Please design the sheet that backs the padded fruit cover of a bin tipper. One per machine, 15 a year.

Datum is the hinge axis, with x toward the free edge. The sheet lies on a frame whose face is 30 mm from the axis, on the fruit side: a 60 mm hinge beam centred on the axis, four ribs 40 mm wide at 190 and 560 mm each side of the middle, and an end bar from x = 640 to 680. Clear side walls stand 605 mm each side of the middle; the heads of their fixing screws stand 6 mm proud of the inner faces, within the cover's swing. A 12 mm foam pad covers the fruit side up to the sheet's hinge-side edge.

With the cover shut, a fixed lip lies parallel to it, 49 mm from the axis on the fruit side, ending at x = 46. When the cover swings 76° open, away from the lip's side, the slot left there must stay under 35 mm. Fruit presses with up to 7.4 kPa.

The pressure sets the thickness. Between the inner ribs the sheet spans 340 mm clear. A strip 1 mm wide sees 0.0074 x 340² / 10 = 86 Nmm. In 2 mm sheet that is 128 MPa; in 1.5 mm it would be 228 MPa, almost the yield of S235. So it is 2 mm S235.

The tray is 1,190 mm wide, which leaves 10 mm to each side wall and 4 mm to its screw heads. It ends flush with the end bar at x = 680.

At the hinge it runs past the axis to x = -14. Once the cover is open, this heel, with its pad, stands 25 mm from the lip. A tray that stopped at the axis would leave 38 mm.

It is one flat laser-cut blank with 5 mm corners, stitch-welded to the frame and painted with it. No holes are needed, since the pad is glued.

The model, in CadQuery:

```python
"""Cover tray."""

import cadquery as cq

COVER_HALF = 595
COVER_L = 680
COVER_T = 2
FOAM_X = (-14, 645)


def make_cover_tray():
    """Its heel closes the slot at the hinge to less than half a fruit.

    x runs from the hinge axis; z = 0 is the middle of the sheet, 31 mm from the axis on the fruit side.
    """
    heel = FOAM_X[0]
    return (
        cq.Workplane("XY")
        .box(COVER_L - heel, 2 * COVER_HALF, COVER_T)
        .edges("|Z")
        .fillet(5)
        .translate(((COVER_L + heel) / 2, 0, 0))
    )


result = make_cover_tray()
```
